If the stern of a 29 kg survey boat is holed, something must still hold it up. The two watertight compartments ahead carry most of the weight, and this part adds its lift from inside the aft compartment. X runs aft, Z up from the keel, in mm.

Requirements:
- displace at least 4.5 litres, and take up no water when flooded for hours;
- hang from the underside of a flat floor at Z 201.5, which is 190 wide and centred on Y 0;
- stay within X 850 to 1015, Y ±230 and Z 120 to 201.5;
- clear two nuts under that floor at X 985, Y ±55, each of diameter 18 and 12 deep;
- leave the bilge free to run to a drain in the transom at Z 130. The hull's bottom lies at Z 108 or lower on the centre line;
- 200 a year.

Closed-cell foam takes up no water, and a plain block needs only a saw. The block is 150 x 450 x 75, which displaces 5.06 litres, against the 4.5 asked.

Most of the volume comes from the width, because length and height are short here. At 450 wide it reaches past the 190 mm floor on both sides, and the glue holds it along the middle.

It hangs from the floor instead of lying in the bilge. Its underside is at Z 126.5, so about 18 mm or more stays open above the hull's bottom on the centre line, for water on its way to the drain.

Two blind holes in the top, 22 across and 14 deep, clear the nuts by 2 mm all round and below. They cost only 0.01 litre of lift, and are drilled in a jig.

The model, in FreeCAD:

```python
"""Stern buoyancy foam. z = 0 is its top, at the boat's Z 201.5, and x = 0 its middle, at X 935; the holes take the drive box's aft nuts."""

import FreeCAD as App
import Part
from FreeCAD import Vector

SIDES = -1, 1
STERN_FOAM, STERN_FOAM_X, STERN_FOAM_RELIEF = (150, 450, 75), 935, (22, 14)  # it hangs under the well's floor, so that the bilge runs free to the drain
BOX_X = 913
BOX_SCREWS_X = (-92, 72)
BOX_SCREW_Y = 55
STERN_FOAM_HOLES = [(BOX_X + BOX_SCREWS_X[1] - STERN_FOAM_X, side * BOX_SCREW_Y) for side in SIDES]

length, width, height = STERN_FOAM
foam = Part.makeBox(length, width, height, Vector(-length / 2, -width / 2, -height))
for x, y in STERN_FOAM_HOLES:
    foam = foam.cut(Part.makeCylinder(STERN_FOAM_RELIEF[0] / 2, STERN_FOAM_RELIEF[1], Vector(x, y, 0), Vector(0, 0, -1)))

result = foam
Part.show(result)
```
